The outer side plate of a gripper finger also turns the finger about its base hinge. Data are the base hinge axis and the plate's inner face. Positions are (front, up), with up toward the middle hinge.

- Hinge bushes, 5.5 mm outside, at (0, 0) and (0, 45). Their flanges, 9 × 0.75 mm, lie on the inner face.
- A 2.5 mm crank pin turns in this part, 16 mm from the base hinge and 170° round from up toward the front. Its two rods have inner faces 5.05 mm inboard and 1.05 mm outboard of the inner face.
- The drive housing lies on the inner face, with M2 threads at (3.4, 12.6) and (4.8, 35).
- An encoder board lies 5 mm outboard, with M2 screws at (-1, 9.6), (-1, 30) and (3.2, 20.5).
- Finger covers take M1.6 screws from the front at 16.5 and 39.5 up, and from the back at 25.5 up.
- Torque: 2 N m rated, 5.2 N m in a knock.

The crank and the side plate are one piece, so no joint has to pass the torque between them. In a knock, 5.2 N m bends the section through the base hinge hole, where 11 mm of width less the 5.5 mm hole is left in a 3 mm plate. That gives about 100 MPa in the plate's own plane. The rods act 3.5 mm to the side of that plane and add twist, so I take 7075 for its margin.

The rods straddle a plane 2 mm inboard of the plate's face. The crank arm therefore thickens to 6 mm and steps inward, which calls for milling instead of flat sheet. The thick part starts 5.5 mm from the hinge to clear the bush flange. Its outer side stops 2 mm short of the plate's outer face, where the outer rod runs.

The pin hole is reamed to 2.53 mm so that the pin can turn. Three 2 mm high posts bring the encoder board to its distance. The housing screws are countersunk and lie 0.6 mm below the surface. The cover screws enter blind threads in the plate's edges.

The part in build123d (millimetres):

```python
"""Crank plate of the wide finger.

The origin lies on the base hinge axis, 29 mm inboard of the plate's inner face (x = -29).
Outboard is -x, front is -y and up is +z.
"""

import math
from build123d import *

WIDE, NARROW = -1, 1
SIDES = (WIDE, NARROW)
PALM_LEAN = 28
LINK_LEAN = 32
LINK = 45
PITCH = {1.6: 0.35, 2: 0.4, 2.5: 0.45, 3: 0.5, 5: 0.8}
CLEAR = {1.6: 1.8, 2: 2.2, 2.5: 2.7, 3: 3.4, 5: 5.5}
SUNK_HEAD = 2.25
LEAD_IN = 0.3
PLATE_IN, PLATE, SHEET_PLATE = 29, 3, 3.04
MIDDLE = {WIDE: -14.5, NARROW: 21.5}
SPAN = {side: 2 * (PLATE_IN - side * MIDDLE[side]) for side in SIDES}
HINGE_SEAT = 5.5
PLATE_END = 5.5
PLATE_LINE = [(-5.5, -5.5, 5.5), (5.5, -5.5, 5.5), (5.5, 7, 4), (8.5, 13, 3), (8.5, 42, 2), (5.5, 44, 2), (5.5, LINK + 5.5, 5.5), (-5.5, LINK + 5.5, 5.5)]
NUT_WIDE = 6
CRANK_HOLE = 2.53
CRANK_EYE = 2.6
BASE_DRIVE = dict(pinion=22, wheel=38, hub=(8, 3), plate=3.04, thread=28, motor=(16, 12.5, 40), face_screws=11, rod=23, crank=16, crank_angle=174)
BASE_X = 27
HOUSING_SCREWS = [(3.4, 12.6), (4.8, 35)]
HOUSING_SINK = 0.6
ENCODER_IN = 34
ENCODER_SCREW = (3.2, 20.5)
CHEEK_SCREWS = [(-1, 9.6), (-1, 30)]
FRONT_SCREWS = (39.5, 16.5)
SHELL_GRIP = 1.4
BACK_SCREW = 25.5


def at(x, front, up):
    return Vector(x, -front, up)


def seat(point, out):
    """The place of a screw's head or a hole's mouth, its z pointing out of the work."""
    return Plane(point, z_dir=out).location


def outline(points, place=lambda u, v: Vector(u, v)):
    """A closed wire through (u, v) or (u, v, corner radius)."""
    spots, edges, ends = [place(*p[:2]) for p in points], [], []
    for k, corner in enumerate(spots):
        radius = points[k][2] if len(points[k]) > 2 else 0
        a, b = (spots[k - 1] - corner).normalized(), (spots[(k + 1) % len(spots)] - corner).normalized()
        half = math.acos(max(-1, min(1, a.dot(b)))) / 2
        back = radius / math.tan(half)
        ends.append((corner + a * back, corner + (a + b).normalized() * (radius / math.sin(half) - radius) if radius else None, corner + b * back))
    for (start, middle, end), following in zip(ends, ends[1:] + ends[:1]):
        if middle is not None:
            edges.append(Edge.make_three_point_arc(start, middle, end))
        if (following[0] - end).length > 1e-6:
            edges.append(Edge.make_line(end, following[0]))
    return Wire(edges)


def rectangle(u0, u1, v0, v1, radius=0):
    return [(u0, v0, radius), (u1, v0, radius), (u1, v1, radius), (u0, v1, radius)]


def across(points, x0, x1, mode=Mode.ADD, frame=Location()):
    """Extrudes a (front, up) outline along the hinges."""
    face = Face(outline(points, lambda front, up: at(min(x0, x1), front, up))).moved(frame)
    return extrude(face, abs(x1 - x0), dir=(1, 0, 0), mode=mode)


def rod(place, d, start, end, mode=Mode.ADD):
    """A cylinder from one depth under a seat to another."""
    with Locations(place * Pos(0, 0, -(start + end) / 2)):
        Cylinder(d / 2, abs(end - start), mode=mode)


def bore(place, d, start, end):
    rod(place, d, start, end, Mode.SUBTRACT)


def countersink(place, d, start=0):
    with Locations(place * Pos(0, 0, -start - d / 4)):
        Cone(0, d / 2, d / 2, mode=Mode.SUBTRACT)


def tapped(place, size, start, end):
    """A blind thread, with the drill's run-out under it."""
    bore(place, size, start, end)
    bore(place, round((size - PITCH[size]) * 20) / 20, end, end + 1.6 * PITCH[size])


def sunk(place, size, depth, under=0):
    """A countersunk hole, whose screw's head may lie under the face."""
    bore(place, CLEAR[size], 0, depth)
    countersink(lifted(place, under), SUNK_HEAD * size + 2 * under)


def lead_in(place, d, start=0):
    with Locations(place * Pos(0, 0, -start - LEAD_IN / 2)):
        Cone(d / 2, d / 2 + LEAD_IN, LEAD_IN, mode=Mode.SUBTRACT)


def reamed(place, d, start, end):
    """A close hole with its lead-in, and the drill's run-out under it."""
    bore(place, d, start, end)
    bore(place, round(d - 0.1, 1), end, end + 0.6)
    lead_in(place, d, start)


def lifted(place, by=SHELL_GRIP):
    return place * Pos(0, 0, by)


def plate_face(side, outer):
    """x of a side plate's inner face, and the way that leads out through the plate."""
    way = side if outer else -side
    return MIDDLE[side] + way * SPAN[side] / 2, way


def housing_seats(side, outer):
    x, way = plate_face(side, outer)
    return [seat(at(x + way * ((PLATE if outer else SHEET_PLATE) - HOUSING_SINK), *spot), (way, 0, 0)) for spot in HOUSING_SCREWS]


def edge_seats(side, outer, way):
    """Where the front (way 1) or back (-1) shell is screwed to a side plate's edge."""
    x, out = plate_face(side, outer)
    ups = (BACK_SCREW,) if way < 0 else FRONT_SCREWS[:1 + outer] if side == WIDE else ()
    return [seat(at(x + out * PLATE / 2, PLATE_LINE[3][0] if way > 0 else -PLATE_END, up), at(0, way, 0)) for up in ups]


def side_plate_holes(side, outer):
    x, way = plate_face(side, outer)
    for up in (0, LINK):
        reamed(seat(at(x, 0, up), (-way, 0, 0)), HINGE_SEAT, 0, PLATE + 1)
    for place in housing_seats(side, outer):
        sunk(place, 2, PLATE + 1, HOUSING_SINK)
    for place in edge_seats(side, outer, 1) + edge_seats(side, outer, -1):
        tapped(place, 1.6, 0, 4.3)


side = WIDE

x, crank = side * PLATE_IN, BASE_DRIVE["crank"]
arm = Rot(BASE_DRIVE["crank_angle"] + PALM_LEAN - LINK_LEAN, 0, 0)
near, far = side * (BASE_X - NUT_WIDE / 2), side * (BASE_X + NUT_WIDE / 2)
with BuildPart() as plate:
    across(PLATE_LINE, x, x + side * PLATE)
    across([(-5, 2), (5, 2), (3.7, 8), (-3.7, 8)], x, x + side * PLATE, frame=arm)
    across([(-5, 2), (5, 2), (CRANK_EYE - 0.4, crank + CRANK_EYE, 2.4), (0.4 - CRANK_EYE, crank + CRANK_EYE, 2.4)], near, far, frame=arm)
    across(rectangle(-8, 8, 0, PLATE_END), near, x, Mode.SUBTRACT, arm)
    reamed(arm * seat(at(far, 0, crank), (side, 0, 0)), CRANK_HOLE, 0, NUT_WIDE)
    for spot in (*CHEEK_SCREWS, ENCODER_SCREW):
        post = seat(at(side * ENCODER_IN, *spot), (side, 0, 0))
        rod(post, 4, 0, ENCODER_IN - PLATE_IN - PLATE)
        bore(post, 2, 0, ENCODER_IN - PLATE_IN)
    side_plate_holes(side, True)

result = plate.part
```
